Each of an airplane's two motors sits at the front of a foam pylon on the wing, and an upper shell, one form for both sides and 10,000 a year, covers the pylon's top and carries half of the motor's mounting plate. Take the point where the motor's axis crosses the plate's rear face as the datum: a lower shell meets this one in the level plane through the axis, the foam begins 10 mm behind the datum, and the wing's leading edge is 21 mm behind it. Two 2.2 mm tapping screws with 4.2 mm heads come down the centre line 18 and 56 mm behind the datum into the lower shell, two more hold the plate at 16 mm to each side and 5.5 mm above the axis, and the plate needs a clear 26 mm hole behind it for screw heads and leads. The motor pulls with at most 9 N and twists with 0.07 N·m, outdoors in the sun.

The shell spreads the motor's pull over the foam, which couldn't hold the plate's screws itself. ASA stands the sun, and injection moulding suits a thin shape needed 10,000 times a year.

The wall is 1.2 mm, and 0.9 mm under the four shallow grooves across the strap. The front wall is 4.4 mm thick only at its sides, where the plate's screws cut into 1.75 mm holes, and 1.5 mm in the middle round the 26 mm opening. A skirt wraps the first 15 mm. Behind it the shell narrows to a strap about 34 mm wide that runs back over the wing to 66 mm, so the clamping screws stand 38 mm apart along it and the motor can't rock the shell loose.

The screws' heads sit in wells on a 2.5 mm floor just above the joint, inside bosses that pass through the foam. That way the shells clamp on each other and don't crush the foam. The shell is symmetrical about its centre plane, so one mould serves both sides.

The model, in build123d:

```python
"""Upper nacelle shell. Y runs aft and Z up; the brief's datum, on the motor's axis at the plate's rear face, is at (0, 180, 37)."""

import functools
import math
from itertools import accumulate
from build123d import *

DRAFT = 1
BORE_DRAFT = 0.6
WELL_R = 0.2
MOTOR_Z = 37
FIREWALL_Y = 180
FIREWALL_T = 4.4
MOUNT_T = 1.5
NACELLE_ROWS = ((180, 20.5, 21.3, 37, 53.5, 0.4), (192, 22.5, 20, 37, 55.6, 0.45), (205, 23.3, 19.5, 37, 56.5, 0.45), (225, 23, 20.2, 37, 55.2, 0.45),
                (242, 21.5, 22.8, 37, 52.3, 0.4), (254, 17.5, 25.8, 37, 49.3, 0.3), (266, 10, 29.5, 37, 44.5, 0.2))
NACELLE_WALL, NACELLE_SKIRT, NACELLE_END, STRAP_HALF, PYLON_Y = 1.2, 195, 246, 17, 190
NACELLE_SCREWS, SKIRT_LEAN = (198, 236), 3
MOUNT_SCREWS = [(x, z) for x in (-16, 16) for z in (-5.5, 5.5)]


def tan(degrees):
    return math.tan(math.radians(degrees))


def along(rows, at):
    """The row at a station, on curves through the given rows that never overshoot them."""
    steps = [b[0] - a[0] for a, b in zip(rows, rows[1:])]
    rates = [[(v - u) / h for u, v in zip(a, b)] for a, b, h in zip(rows, rows[1:], steps)]
    slopes = [rates[0], *([2 * p * q / (p + q) if p * q > 0 else 0 for p, q in zip(a, b)] for a, b in zip(rates, rates[1:])), rates[-1]]
    k = max([0, *(i for i, row in enumerate(rows[:-1]) if row[0] <= at)])
    t, h = (at - rows[k][0]) / steps[k], steps[k]
    return [(1 + 2 * t) * (1 - t) ** 2 * a + t * (1 - t) ** 2 * h * p + t * t * (3 - 2 * t) * b + t * t * (t - 1) * h * q
            for a, b, p, q in zip(rows[k], rows[k + 1], slopes[k], slopes[k + 1])]


def spaced(first, last, count):
    return [first + (last - first) * k / (count - 1) for k in range(count)]


def evenly(points, count):
    """Points at even steps along a polyline."""
    run = [0, *accumulate(math.dist(a, b) for a, b in zip(points, points[1:]))]
    found = []
    for s in spaced(0, run[-1], count):
        k = max(i for i in range(len(points) - 1) if run[i] <= s)
        found.append(tuple(a + (b - a) * (s - run[k]) / (run[k + 1] - run[k]) for a, b in zip(points[k], points[k + 1])))
    return found


def prism(plane, corners, depth, draft=0, radius=0):
    """A polygon drawn out from a plane; with draft it narrows as it goes."""
    with BuildPart() as part:
        with BuildSketch(plane) as outline:
            Polygon(*corners, align=None)
            if radius:
                fillet(outline.vertices(), radius)
        extrude(amount=abs(depth), dir=plane.z_dir * math.copysign(1, depth), taper=draft)
    return part.part


def rectangle(xs, ys):
    return [(xs[0], ys[0]), (xs[1], ys[0]), (xs[1], ys[1]), (xs[0], ys[1])]


def about(middle, size):
    return middle - size / 2, middle + size / 2


def pin(start, way, diameter, length, draft=0):
    """A round pin from a point; with draft it narrows as it goes."""
    plane = Plane(start, z_dir=way)
    if not draft:
        return Solid.make_cylinder(diameter / 2, length, plane)
    return Solid.make_cone(diameter / 2, diameter / 2 - length * tan(draft), length, plane)


def screw_well(seat, way, head, hole, floor):
    """The well for a screw's head, opening out along a way, and the hole through its floor."""
    with BuildPart() as well:
        add(pin(seat, way, head, 22, -BORE_DRAFT))
        fillet(well.edges().filter_by(GeomType.CIRCLE).sort_by(SortBy.RADIUS)[0], WELL_R)
        add(pin(seat, [-v for v in way], hole, floor))
    return well.part


def level(z):
    return Plane.XY.offset(z)


def across(x):
    """A plane across the span, drawn on in (y, z)."""
    return Plane.YZ.offset(x)


def quarter(half, high, full, lean, crown):
    """A quarter of a section, from its widest line to the centre line."""
    power, points = 2 / (2 + 4 * full), []
    for k in range(101):
        turn = math.pi / 4 * (1 - math.cos(math.pi * k / 100))
        rise = math.sin(turn) ** power
        x = (half - lean * abs(high) * rise) * (math.cos(turn) ** power if k < 100 else 0)
        points.append((x, high * rise * (1 - crown * (x / half) ** 2)))
    return points


def pod_section(row, wall, crown):
    """A smooth section of two sides that meet at the top and the bottom; its wall is so many times as thick at the top."""
    y, half, bottom, widest, top, full = row
    side = evenly(quarter(half - wall, top - widest - wall * crown, full, 0, 0)[::-1] + quarter(half - wall, bottom - widest + wall, full, 0, 0)[1:], 17)
    step = math.dist(side[0], side[1])
    return Wire([Edge.make_spline([Vector(hand * x, y, widest + z) for x, z in side], [(hand * step, 0, 0), (-hand * step, 0, 0)], parameters=list(range(17)), scale=False)
                 for hand in (1, -1)])


@functools.cache
def pod(rows, first, last, wall=0, crown=1):
    return Solid.make_loft([pod_section(along(rows, y), wall, crown) for y in spaced(first, last, round((last - first) / 7))])


def nacelle_plan(side):
    """The outline of the upper (1) or lower (-1) shell: a skirt round the front and a strap on the wing."""
    with BuildPart() as part:
        with BuildSketch(level(MOTOR_Z - side)):
            with BuildLine():
                Polyline((0, FIREWALL_Y - 5), (26, FIREWALL_Y - 5), (26, NACELLE_SKIRT), (21.5, NACELLE_SKIRT))
                Spline((21.5, NACELLE_SKIRT), (18.8, 201.5), (STRAP_HALF, 217), (STRAP_HALF - 0.5, 232), (11, 242.5), (0, NACELLE_END), tangents=((-0.7, 1), (-1, 0)))
                mirror(about=Plane.YZ)
            make_face()
        extrude(amount=25, dir=(0, tan(SKIRT_LEAN), side))
    return part.part


def firewall_pins(side):
    return [pin((x, FIREWALL_Y - 1, MOTOR_Z + z), (0, 1, 0), 1.75, FIREWALL_T + 1.5) for x, z in MOUNT_SCREWS if z * side > 0]


def nacelle_room(wall):
    """The firewall is thick only at its sides, where the mount's screws go in."""
    lean, (y, thin) = 25 * tan(DRAFT), (FIREWALL_Y + thick * wall / NACELLE_WALL for thick in (FIREWALL_T, MOUNT_T))
    behind = prism(across(-30), [(y, MOTOR_Z), (y + lean, MOTOR_Z + 25), (280, MOTOR_Z + 25), (280, MOTOR_Z - 25), (y + lean, MOTOR_Z - 25)], 60)
    middle = [prism(level(MOTOR_Z), rectangle(about(0, 26.6), (thin, PYLON_Y)), side * 25, DRAFT) for side in (1, -1)]
    return pod(NACELLE_ROWS, FIREWALL_Y, NACELLE_ROWS[-1][0], wall) & behind.fuse(*middle).clean()


def firewall_window():
    return pin((0, FIREWALL_Y - 1, MOTOR_Z), (0, 1, 0), 26, FIREWALL_T + 2)


def nacelle_skin():
    return pod(NACELLE_ROWS, FIREWALL_Y, NACELLE_ROWS[-1][0])


def nacelle_bosses(side):
    return [pin((0, y, MOTOR_Z), (0, 0, side), 6.8 if side > 0 else 4.8, 22, -BORE_DRAFT) for y in NACELLE_SCREWS]


def nacelle_shell(side):
    with BuildPart() as part:
        add(nacelle_skin())
        add(nacelle_plan(side), mode=Mode.INTERSECT)
        add(nacelle_room(NACELLE_WALL), mode=Mode.SUBTRACT)
        split(bisect_by=level(MOTOR_Z), keep=Keep.TOP if side > 0 else Keep.BOTTOM)
        add([boss & nacelle_room(NACELLE_WALL / 2) for boss in nacelle_bosses(side)])
        add([firewall_window(), *firewall_pins(side)], mode=Mode.SUBTRACT)
    return part.part


def nacelle_wells():
    """Screw wells and the ribbing across the strap."""
    return [*(screw_well((0, y, MOTOR_Z + 2.5), (0, 0, 1), 4.6, 2.5, 2.5) for y in NACELLE_SCREWS),
            *(pin((-13, y, along(NACELLE_ROWS, y)[4] + 2.7), (1, 0, 0), 6, 26) for y in spaced(209, 227, 4))]


@functools.cache
def make_upper_nacelle_shell():
    with BuildPart() as part:
        add(nacelle_shell(1))
        add(nacelle_wells(), mode=Mode.SUBTRACT)
    return part.part


result = make_upper_nacelle_shell()
```
